Design the piece that lets a tabletop haptic arm be bolted down from under the table. Each arm has four, so make 160 a year.

Take the table top as z = 0. The arm's base plate lies between z = 34 and z = 46 and has a 9 mm hole over each bolt. The plastic shell below it has a 17 mm opening on the same centre. Unbolted, the arm stands on rubber feet, and the piece must then not touch the table. When the customer's M8 bolt is tightened from below, the piece must land on the table, take the clamping force between its thread and its lower end, and hold the plate stiffly to the table through the screw from above. A hard push at full reach pulls on one bolt with about 110 N. The piece stays on the arm when it is carried about.

The job is a solid stop between plate and table, with a thread from both ends. A turned 6061 bar, 16 mm across, passes the 17 mm opening and gives a broad seat under the plate.

It runs from z = 34 down to z = 1. That 1 mm keeps the weight on the rubber feet until the bolt squeezes them; then metal meets table and the joint is stiff.

One M8 thread goes right through, so it is tapped in a single pass. An M8 x 25 screw from above takes 13 mm of it after crossing the 12 mm plate. The customer's bolt has the other 20 mm, two and a half diameters, which is ample for 110 N and for firm tightening in aluminium. Both ends have a 0.4 mm chamfer.

CAD program (CadQuery, mm):

```python
"""Mounting post."""

import cadquery as cq

LEAD = 0.4  # lead-in chamfer of seats and shafts
PLATE_Z = 34
MOUNT_D = 16
MOUNT_THREAD = 8
MOUNT_Z = 1


def make_mounting_post():
    """One thread runs through it: a screw from above holds it to the plate, and the table's bolt takes the rest."""
    return (
        cq.Workplane("XY", origin=(0, 0, MOUNT_Z))
        .circle(MOUNT_D / 2)
        .extrude(PLATE_Z - MOUNT_Z)
        .faces("<Z or >Z")
        .edges()
        .chamfer(LEAD)
        .cut(
            cq.Workplane("XY", origin=(0, 0, MOUNT_Z))
            .circle(MOUNT_THREAD / 2)
            .extrude(PLATE_Z - MOUNT_Z)
        )
    )


result = make_mounting_post()
```
